This is the front half of a handheld instrument's case, 64 mm wide, 80 high and 27 deep, closed by a rear half of equal outline. From the middle and the lower edge (x, height), it passes a 36.5 by 14 mm display at (0, 56.6), 3.5 mm buttons at (−14.5, 32), (0, 32), (14.5, 32) and (−14.5, 17), and 2.9 mm lamps at (−12, 45.7), (0, 45.7), (12, 45.7) and (14.5, 17). Their board is fixed at (±20, 10) and (±20, 42), 18.75 mm ahead of the split. A second board, 59.4 wide and 1.6 thick, stands 9.7 ahead. Films 50 mm wide cover the front. End plates, 3 mm below and 2 mm above, lie 1.4 mm inside the ends; their M2.5 screws, at x ±27.5 and 22.5 ahead, pull with 44 N. An aerial socket's hexagon, 8 mm across flats and 2 thick, lies against the underside of the top plate, centred on the split at x −24.5. Need: 2,000 a year.

Most features run the full height, so I extrude the half in 6063-T6, saw it to 80 mm and mill the rest. The walls are 2 mm, or 1.75 behind the films and 1.7 at the grip grooves. One edge carries a 1 mm tongue and the other a 1.3 mm groove, so the same section turned half round makes the rear half.

Two ribs on each side form a 2 mm slot for the 1.6 mm board and overlap its edge by 1.2 mm. The screw ports are open to the inside, which spares the die a thin closed core; they are tapped 8 mm deep at each end. Five shallow grooves on each side give grip.

A recess 50.4 mm wide and 0.25 deep locates the films. Milled seats, 4.4 mm deep below and 3.4 above, sink the end plates within a 1 mm rim, thinned to 0.75 behind the films and 0.7 at the grip grooves.

The front openings leave room for position errors: 39 by 16 mm for the display, 4.5 for buttons and 3.5 for lamps. Four 4.2 mm holes take clinch standoffs for the front board. At the top, the joints' inner lips are cut back 2.5 mm.

CAD program (FreeCAD, mm):

```python
"""Front shell."""

import FreeCAD as App
import Part
from FreeCAD import Vector
import math

CASE_W, CASE_H, BEVEL = 64, 80, 2
CASE_D, WALL, DIE_R, RECESS = 54, 2, 0.4, 0.25
TONGUE_W, TONGUE_H, TONGUE_PLAY, JOINT_W, JOINT_L = 1, 1.5, 0.3, 3.5, 3.25
JOINT_RELIEF = 2.5  # the joints' inner lips are cut back under the top plate, clear of the aerial socket's hexagon
SLOT_Y, SLOT_W, RIB_T, RIB_H = -9.7, 2, 1.2, 1.5  # board slots, from the split
FLUTE_Y, FLUTE_PITCH, FLUTES, FLUTE_R, FLUTE_DEPTH = -11, 3, 5, 0.8, 0.3  # grip grooves
PORT_INSET = 4.5
PORT_D, BOSS_R, TAP_DEPTH = 2.05, 2.5, 8  # screw ports
RIM = 1
RIM_R = 3
SINK = 1.4
PLATE_T = 2
FLOOR_T = 3
SCREW_D = 2.5
STANDOFF_D = 4.2
OVERLAY_W = 50
WINDOW_AT = (0, 56.6)
KEY_PITCH = 14.5
KEY_ROWS = (32, 17)
KEYS = [(i * KEY_PITCH, KEY_ROWS[0]) for i in (-1, 0, 1)] + [(-KEY_PITCH, KEY_ROWS[1])]
LAMP_PITCH = 12
LAMP_ROW = 45.7
LAMPS = [(i * LAMP_PITCH, LAMP_ROW) for i in (-1, 0, 1)] + [(KEY_PITCH, KEY_ROWS[1])]
LAMP_HOLE = 3.5
KEY_HOLE = 4.5
OPENING_W, OPENING_H, OPENING_R = 39, 16, 1.7
STANDOFFS = [(x, h) for x in (-20, 20) for h in (10, 42)]
FLOOR_SEAT, ROOF_SEAT = SINK + FLOOR_T, SINK + PLATE_T
PORT_X, PORT_Y = CASE_W / 2 - PORT_INSET, CASE_D / 2 - PORT_INSET
TONGUE_X = (CASE_W - JOINT_W - TONGUE_W) / 2  # the tongue's inner face
PORTS = [(-PORT_X, -PORT_Y), (PORT_X, -PORT_Y)]
FACE = RECESS - CASE_D / 2  # y of the floor of a shell's overlay recess
Y_AXIS, Z_AXIS = Vector(0, 1, 0), Vector(0, 0, 1)


def uprights(shape, test):
    """The full-height upright edges whose midpoints pass the test."""
    return [e for e in shape.Edges
            if abs(e.CenterOfMass.z - CASE_H / 2) < 0.001 and test(e.CenterOfMass)]


def rounded_box(w, d, h, corner, r, axis):
    """A box with its four edges along the axis rounded."""
    box = Part.makeBox(w, d, h, corner)
    edges = [e for e in box.Edges if abs(e.tangentAt(e.FirstParameter).dot(axis)) > 0.999]
    return box.makeFillet(r, edges)


def screw_boss():
    """The right-hand screw boss, its port open to the inside."""
    boss_w = PORT_INSET - WALL + BOSS_R
    boss = Part.makeBox(boss_w, boss_w, CASE_H, Vector(PORT_X - BOSS_R, WALL - CASE_D / 2, 0))
    boss = boss.makeFillet(BOSS_R, uprights(boss, lambda p: p.x < PORT_X and p.y > -PORT_Y))
    port = Part.makeCylinder(PORT_D / 2, CASE_H, Vector(PORT_X, -PORT_Y, 0))
    slot = Part.makeBox(2 * BOSS_R, PORT_D / 2, CASE_H, Vector(0, -PORT_D / 4, 0))
    slot = slot.rotated(Vector(0, 0, 0), Z_AXIS, 135).translated(Vector(PORT_X, -PORT_Y, 0))
    boss = boss.cut(port.fuse(slot))

    def at_mouth(p):
        on_round = abs(math.hypot(p.x - PORT_X, p.y + PORT_Y) - BOSS_R) < 0.001
        return on_round and p.x < PORT_X - 0.1 and p.y > -PORT_Y + 0.1

    return boss.makeFillet(DIE_R, uprights(boss, at_mouth))


def shell_profile():
    """The extruded half: split at y = 0, a tongue on one edge and its groove on the other."""
    side, joint_x = CASE_W / 2, (CASE_W - JOINT_W) / 2
    front = -CASE_D / 2
    outline = Part.makePolygon([
        Vector(0, 0, 0),
        Vector(0, front, 0),
        Vector(side - BEVEL, front, 0),
        Vector(side, front + BEVEL, 0),
        Vector(side, 0, 0),
        Vector(0, 0, 0),
    ])
    half = Part.Face(outline).extrude(Vector(0, 0, CASE_H))
    half = half.makeFillet(BEVEL, uprights(half, lambda p: p.x > 1 and p.y < -1))
    half = half.cut(Part.makeBox(side - WALL, CASE_D / 2 - WALL, CASE_H, Vector(0, front + WALL, 0)))

    parts = [screw_boss()]
    rib_x = side - WALL - RIB_H
    for i in (-1, 1):
        y = SLOT_Y + i * (SLOT_W + RIB_T) / 2
        rib = Part.makeBox(RIB_H, RIB_T, CASE_H, Vector(rib_x, y - RIB_T / 2, 0))
        parts.append(rib.makeFillet(DIE_R, uprights(rib, lambda p: abs(p.x - rib_x) < 0.001)))
    parts.append(Part.makeBox(JOINT_W, JOINT_L, CASE_H, Vector(side - JOINT_W, -JOINT_L, 0)))
    half = half.multiFuse(parts).removeSplitter()

    for i in range(FLUTES):
        y = FLUTE_Y + (i - (FLUTES - 1) / 2) * FLUTE_PITCH
        half = half.cut(Part.makeCylinder(FLUTE_R, CASE_H, Vector(side + FLUTE_R - FLUTE_DEPTH, y, 0)))

    profile = half.fuse(half.mirror(Vector(0, 0, 0), Vector(1, 0, 0))).removeSplitter()
    overlay_w = OVERLAY_W + 0.4
    profile = profile.cut(Part.makeBox(overlay_w, 2 * RECESS, CASE_H, Vector(-overlay_w / 2, front - RECESS, 0)))

    tongue = rounded_box(TONGUE_W, 2 * TONGUE_H, CASE_H, Vector(TONGUE_X, -TONGUE_H, 0), DIE_R, Z_AXIS)
    profile = profile.fuse(tongue).removeSplitter()
    groove_w, groove_h = TONGUE_W + TONGUE_PLAY, TONGUE_H + TONGUE_PLAY
    groove = rounded_box(groove_w, 2 * groove_h, CASE_H,
                         Vector(-joint_x - groove_w / 2, -groove_h, 0), DIE_R, Z_AXIS)
    return profile.cut(groove)


def shell_half():
    shell = shell_profile()
    seat_w, seat_d = CASE_W - 2 * RIM, CASE_D - 2 * RIM
    for z, seat in ((0, FLOOR_SEAT), (CASE_H, ROOF_SEAT)):
        shell = shell.cut(rounded_box(seat_w, seat_d, 2 * seat,
                                      Vector(-seat_w / 2, -seat_d / 2, z - seat), RIM_R, Z_AXIS))
        depth = seat + TAP_DEPTH
        for x, y in PORTS:
            shell = shell.cut(Part.makeCylinder(SCREW_D / 2, 2 * depth, Vector(x, y, z - depth)))
    relief = Part.makeBox(2 * TONGUE_X, 2 * JOINT_L, JOINT_RELIEF,
                          Vector(-TONGUE_X, -JOINT_L, CASE_H - ROOF_SEAT - JOINT_RELIEF))
    return shell.cut(relief)


shell = shell_half()
window_x, window_z = WINDOW_AT
shell = shell.cut(rounded_box(OPENING_W, WALL, OPENING_H,
                              Vector(window_x - OPENING_W / 2, FACE, window_z - OPENING_H / 2),
                              OPENING_R, Y_AXIS))
for places, d in ((KEYS, KEY_HOLE), (LAMPS, LAMP_HOLE), (STANDOFFS, STANDOFF_D)):
    for x, z in places:
        shell = shell.cut(Part.makeCylinder(d / 2, WALL, Vector(x, FACE, z), Y_AXIS))

result = shell.removeSplitter()
Part.show(result)
```
